We need the last wheel of a ribbon winder, 50 a year. It turns freely on a 3.96 mm steel shaft and drives it through a felt washer, 15 mm outside and 9 mm inside, that bears on one face. Take that face as datum. A spring presses the wheel onto the felt with 4.7 N through a 9 mm steel washer on the other side. The felt slips at about 12 mN m. The driving pinion has 12 teeth, module 0.5, 20°, with a profile shift of +0.35, and its axis is 18 mm away. Its teeth reach from 3 mm behind the datum to 2.35 mm in front. The wheel must turn at a fifth of the pinion's speed, up to 2.2 turns a second. A cover leaves a space 32 mm across and 3.3 mm deep from the datum. It runs dry indoors, without grease near the felt.

A fifth of the speed from 12 teeth means 60, and at module 0.5 the pitch radii of 3 and 15 mm add up to the 18 mm given. The pinion is shifted by +0.35, so this wheel takes -0.35 and the centre distance stays as it is. Its tip diameter is then 30.65 mm, inside the 32 mm space.

The felt limits the load: 12 mN m / 15 mm is 0.8 N at the teeth. Acetal carries that easily and runs dry on the steel shaft. I have it turned and hobbed, which gives a true bore and true teeth without a mould.

The width is 2.5 mm, which leaves room for the washer to start inside the cover. The bore is 4 mm, 0.04 mm over the shaft, because the wheel must slip on it. Both faces are plain: one rubs on the felt and the other takes the washer.

The part in CadQuery (millimetres):

```python
"""Clutch gear."""

import cadquery as cq
from math import acos, cos, degrees, pi, radians, sin, tan


def polar(r, angle, about=(0, 0)):
    return about[0] + r * cos(radians(angle)), about[1] + r * sin(radians(angle))


BUSH_BORE = 4
MODULE = 0.5
CLUTCH_TEETH = 60
SHIFT = 0.35
BACKLASH = 0.06
GEAR_W = 2.5


def tip_d(teeth, shift):
    return MODULE * (teeth + 2 + 2 * shift)


def gear_outline(teeth, shift):
    """Involute teeth of 20 degrees, the first on the x axis."""
    pitch, involute = MODULE * teeth / 2, lambda a: tan(a) - a
    base, tip, root = pitch * cos(radians(20)), tip_d(teeth, shift) / 2, pitch - MODULE * (1.25 - shift)
    thick = MODULE * (pi / 2 + 2 * shift * tan(radians(20))) - BACKLASH
    half = lambda r: degrees(thick / 2 / pitch + involute(radians(20)) - involute(acos(min(base / r, 1))))
    radii = [root + (tip - root) * k / 4 for k in range(5)]
    gear = cq.Workplane("XY").moveTo(*polar(root, -half(root)))
    for k in range(teeth):
        middle, following = 360 * k / teeth, 360 * (k + 1) / teeth
        gear = (
            gear.spline([polar(r, middle - half(r)) for r in radii[1:]], includeCurrent=True)
            .threePointArc(polar(tip, middle), polar(tip, middle + half(tip)))
            .spline([polar(r, middle + half(r)) for r in radii[-2::-1]], includeCurrent=True)
            .threePointArc(polar(root, (middle + following) / 2), polar(root, following - half(root)))
        )
    return gear.close()


teeth = CLUTCH_TEETH
shift = -SHIFT
width = GEAR_W
bore_d = BUSH_BORE

result = (
    gear_outline(teeth, shift)
    .extrude(width)
    .faces(">Z")
    .workplane(origin=(0, 0, 0))
    .hole(bore_d)
)
```
